- Guards a small toothed belt on the wrist of a welding robot against spatter and fingers.
- Datum: the wrist's flat side face, and the driving pulley's axis; x towards the driven pulley, 70.5 away.
- Both pulleys are 26.2 across their rims. The belt is 6 wide, its middle 5.5 above the face; the driven hub ends 11.5 above it.
- A round housing, 70 across, already encloses the driving pulley and is open towards the belt.
- The driven pulley stands over a flat pad, level with the face, whose edges lie 17 beyond its axis. Shims that tension the belt move pulley and pad together, by up to 0.25 either way.
- Two M3 threads in the face, on the belt's centreline at x 41 and 50.
- A fixed plate passes 18 above the face as the wrist swings.
- 12 a year.

The cover is a shallow hood that follows the belt: 34 mm wide, so that its round end is flush with the pad's edges, 15.5 high, with 3 mm walls. Inside, that leaves 0.9 mm beside the pulley's rim, or 0.7 mm with the thickest shim, and 1 mm above its hub. Outside, it clears the passing plate by 2.5 mm.

Its near end is cut by a 70.4 mm circle, so it meets the round housing with a gap of only 0.2 mm.

There is no room for screws outside the belt, so both go between its strands, through a solid pad 10 mm wide. They are sunk in counterbores and clamp 6 mm. A hood this small, with a pad inside and twelve wanted a year, is cheapest as a PA12 powder print, painted.

The part in build123d (millimetres):

```python
"""Wrist cover. Closes the wrist's belt in, from the round housing to the driven pulley; x runs along the belt."""

import math
from types import SimpleNamespace as Sizes
from build123d import *

CLEAR = {2.5: 2.9, 3: 3.4, 4: 4.5, 5: 5.5, 6: 6.6, 8: 9, 10: 11, 12: 13.5, 16: 17.5, 20: 22}  # ISO 273
SLIP = 0.04
PRESS = 0.04


def grid(xs, ys, z):
    return [(x, y, z) for x in xs for y in ys]


BIG = dict(od=102, square=104, corner=130, flange=10, pcd=115, bolt=6, hole=CLEAR[6], pilot=56, pilot_l=8, stator=85, gap_d=63, rotor_bore=51, winding=5.5, stack_z=21, tail=11,
           front=(20, 42, 12), front_z=1, rear=(15, 32, 9), spigot=3, shield=8, tie=3, tie_pcd=94, tie_l=12, shaft=16, fit=PRESS, shaft_from=-32, shaft_to=-10, key=(5, 16), seal=(20, 35, 7),
           spring=Sizes(od=31.6, bore=26.4, t=0.4, high=1.6))  # 3 high when free
LARGE_BACK = dict(frame="Large", back=102, cap_pcd=94, cap_l=45, leads=(36, 8), earth=(4, 38),
                  brake=Sizes(od=87, length=28, pcd=72, bolt=4, bolt_l=35, sleeve=8, disc=6, plate=5, gap=0.3, bore=14, hub=24, hub_l=18))
MAIN_MOTOR = Sizes(name="Main", spindle="Main", stack=46, **BIG, **LARGE_BACK)
ELBOW_MOTOR = Sizes(name="Elbow", spindle="Elbow", stack=23, **BIG, **LARGE_BACK)
SHOULDER_MOTOR = Sizes(name="Main", spindle="Shoulder", stack=46, **BIG, frame="Shoulder", back=119, cap_pcd=112, cap_l=55, leads=(42, 5), earth=(4, 46),
                       brake=Sizes(od=103, length=42.8, pcd=90, bolt=5, bolt_l=50, sleeve=9, disc=7, plate=6, gap=0.3, bore=14, hub=30, hub_l=20))
WRIST_MOTOR = Sizes(name="Wrist", spindle="Wrist", stack=21, od=60, square=62, corner=80, flange=6, pcd=70, bolt=4, hole=5.5, pilot=50, pilot_l=3, stator=50, gap_d=35, rotor_bore=26, winding=4, stack_z=11, tail=9,
                    front=(10, 22, 6), front_z=-1, rear=(8, 19, 6), spigot=2, shield=5, tie=2.5, tie_pcd=55, tie_l=8, shaft=8, fit=-SLIP, shaft_from=-21, shaft_to=-4, key=(2, 8), seal=None,
                    frame="Small", back=60, cap_pcd=55, cap_l=40, leads=(20, 5), earth=(3, 19.8), spring=Sizes(od=18.6, bore=15.3, t=0.25, high=1),  # 1.9 high when free
                    brake=Sizes(od=46, length=25, pcd=40, bolt=3, bolt_l=30, sleeve=5, disc=4, plate=2.5, gap=0.2, bore=6, hub=10.5, hub_l=8))
ENCODER = Sizes(od=35, z=(3.5, 14), bore=6, seat=8, hub=12, hub_z=(2, 10), pcd=40, foot=1)  # z from the brake's back
LEAD_ROOM = 2
for motor in (MAIN_MOTOR, SHOULDER_MOTOR, ELBOW_MOTOR, WRIST_MOTOR):
    motor.end = motor.stack_z + motor.stack + motor.tail  # the housing's rear face
    motor.floor = motor.brake.length + ENCODER.z[1] + LEAD_ROOM  # the cap's floor and back, from the brake's seat
    motor.cap = motor.floor + 5.5
    motor.keys_at = ((motor.shaft_from + motor.shaft_to) / 2, motor.end + motor.shield + motor.brake.hub_l / 2 + 0.5)
J4_GEAR = Sizes(od=115, flange=9, body=90, back=27.5, front=18, pcd=102, count=8, bolt=4, face=21, out_d=76, out_pcd=62, out_count=8, out_bolt=4, dowel=3, bore=47,
                hollow=41, in_d=54, in_pcd=47.5, in_z=-36.5, greased=False)
J5_GEAR = Sizes(od=84, flange=7, body=64, back=28.5, front=17, pcd=74, count=8, bolt=3, face=20, out_d=54, out_pcd=40, out_count=6, out_bolt=3, dowel=3, bore=24.5,
                   hollow=19, in_d=32, in_pcd=25.5, in_z=-35.5, greased=False)
BELT_PITCH = 3
BELT_W = 9
BELT_PLANE = 19
MOTOR_PULLEY = 40
J4_BELT = Sizes(length=270, w=BELT_W, teeth=(64, MOTOR_PULLEY))
J5_BELT = Sizes(length=525, w=BELT_W, teeth=(48, MOTOR_PULLEY))
J6_BELT = Sizes(length=633, w=BELT_W, teeth=(36, MOTOR_PULLEY))
WRIST_BELT = Sizes(length=213, w=6, teeth=(24, 24))
for belt in (J4_BELT, J5_BELT, J6_BELT, WRIST_BELT):
    strands, step_down = belt.length - BELT_PITCH * sum(belt.teeth) / 2, BELT_PITCH * (belt.teeth[0] - belt.teeth[1]) / math.pi
    belt.span = (strands + math.sqrt(strands ** 2 - 2 * step_down ** 2)) / 4
COVER_T = 3
COVER_GRIP = 6
ROLL_MOTOR_X = 272
ROLL_SEAT = 325
SIDE_Y = (-60, 71)
J5_FACE_Y = 34
J5_SEAT_Y = J5_FACE_Y + J5_GEAR.face
CARTRIDGE_D = 70
J6_PAD = 34
MOTOR_PULLEY_Z = WRIST_MOTOR.flange - BELT_PLANE
J4_BELT_X = ROLL_MOTOR_X - MOTOR_PULLEY_Z
J4_BELT.seat, J5_BELT.seat = ROLL_SEAT + J4_GEAR.in_z - J4_BELT_X, SIDE_Y[1] + BELT_PLANE - J5_SEAT_Y + J5_GEAR.in_z  # from the belt's middle to the wave generator
WRIST_COVER_H = 15.5
WRIST_COVER_BOLTS = grid((41, 50), [0], WRIST_COVER_H)

first, last = (x for x, _, _ in WRIST_COVER_BOLTS)
with BuildPart() as cover:
    for wall, mode in ((0, Mode.ADD), (COVER_T, Mode.SUBTRACT)):
        with BuildSketch():
            SlotCenterPoint((WRIST_BELT.span / 2, 0), (0, 0), J6_PAD - 2 * wall)
        extrude(amount=WRIST_COVER_H - wall, mode=mode)
    with BuildSketch():
        SlotCenterPoint(((first + last) / 2, 0), (last, 0), 10)
    extrude(amount=WRIST_COVER_H)
    Hole(CARTRIDGE_D / 2 + 0.2)
    with Locations(*WRIST_COVER_BOLTS):
        CounterBoreHole(CLEAR[3] / 2, 3.2, WRIST_COVER_H - COVER_GRIP)

result = cover.part
```
